- One of a pair that carries the fixed ends of a floor scrubber's four squeegee links, under and over the steel floor pan.
- Datum: front end of a notch in the pan, and the pan's top face. The pan is 3 mm thick and the notch 60.2 mm wide; y runs rearward.
- Two 10 mm pins cross the notch at y 14: one 26 below the datum face, one 10 above it. Each has a grip of 60 mm over both lugs.
- Links and bushes between the lugs fill 25.5 mm each side of the middle.
- Below the pan, a swinging axle comes back to y −3. Above it, 55 mm is free, between side rims of that height that stand 195 from the middle.
- Worst load, with the squeegee caught while it is lifted: 2 kN on each hole, rearward above and forward below.
- Wet, with detergent.
- 400 a year.

One pin lies under the pan and the other above it, so the lug is a hook: a foot on the pan ahead of the notch, and a body that drops through the notch along its side. I cut it by laser from 4 mm S235, which fits between the links and the end of the 60 mm grip, and which welds to the pan.

The two pins make a couple of 2,000 × 36 = 72,000 N mm, which reaches the foot through the neck above the notch's end. That is 24 mm high, so the stress is 72,000 / (4 × 24² / 6) = 188 MPa. It stays below the yield of 235, which is enough for a rare jam. Pressure in a hole is only 2,000 / (10 × 4) = 50 MPa.

A 24 mm tab under the foot drops into a slot and places the lug for welding. The front edge goes straight down from the notch's end, clear of the axle. The 10.2 mm holes are cut by laser too, as the pan's side rims leave no way in to drill the upper ones in line after welding. Heat would pull the lugs apart, so a 10.1 mm bar runs through each pair of holes, and the lugs are clamped against a 52 mm sleeve on it, until the welds are cold. Powder coat keeps rust off; the holes are plugged for it, which keeps the pins' play, and are greased instead.

The part in OpenSCAD (millimetres):

```openscad
// Rocker lug. Stands on the pan, reaches down along the side of its notch, and carries the fixed ends of two squeegee links.
// The brief's datum lies at y = 308, z = 150; x = 0 is the middle of the plate.

$fn = 96;

SHEET = 3;
PAN_Z = 147;
PAN_TOP = PAN_Z + SHEET;
TAB_H = SHEET - 0.5;
LUG_TABS = [[270, 294]];
NOTCH_Y = 308;
TOWER_T = 4;
PIN_D = 10;
LUG_HOLE = PIN_D + 0.2;
SQUEEGEE_SPREAD = 36;
ROCKER_PIN = [322, 124];
eps = 0.01;

y = ROCKER_PIN[0];
z = ROCKER_PIN[1];
toe = LUG_TABS[0][0] - 8;
low = z - 12;
top = z + SQUEEGEE_SPREAD + 14;

function xy(c) = [c[0], c[1]];
function unit(v) = v / norm(v);

// The arc of radius r that rounds the convex corner b between a and c, counterclockwise.
function arc(a, b, c, r) =
    let (
        u = unit(a - b),
        v = unit(c - b),
        half = acos(u * v) / 2,
        centre = b + unit(u + v) * r / sin(half),
        start = b + u * r / tan(half) - centre,
        from = atan2(start[1], start[0]),
        sweep = 180 - 2 * half,
        n = ceil($fn * sweep / 360)
    )
    [for (i = [0 : n]) centre + r * [cos(from + sweep * i / n), sin(from + sweep * i / n)]];

// A flat shape from counterclockwise [x, y] or [x, y, radius] corners.
module outline(corners) {
    n = len(corners);
    polygon([
        for (i = [0 : n - 1])
            let (c = corners[i])
            each len(c) == 3
                ? arc(xy(corners[(i + n - 1) % n]), xy(c), xy(corners[(i + 1) % n]), c[2])
                : [c]
    ]);
}

// The tabs below the plate's foot, between the limits in y.
module tabs(spans) {
    for (s = spans)
        translate([s[0], PAN_TOP - TAB_H])
            square([s[1] - s[0], TAB_H + eps]);
}

// Profile: x along the part's y, y up.
rotate([90, 0, 90])
    linear_extrude(height = TOWER_T, center = true) {
        difference() {
            union() {
                outline([
                    [toe, PAN_TOP],
                    [NOTCH_Y, PAN_TOP],
                    [NOTCH_Y, low, 10],
                    [y + 12, low, 10],
                    [y + 24, PAN_Z - 6],
                    [y + 24, top, 12],
                    [NOTCH_Y - 16, top, 20],
                    [toe, PAN_TOP + 8]
                ]);
                tabs(LUG_TABS);
            }
            for (h = [z, z + SQUEEGEE_SPREAD])
                translate([y, h])
                    circle(d = LUG_HOLE);
        }
    }
```
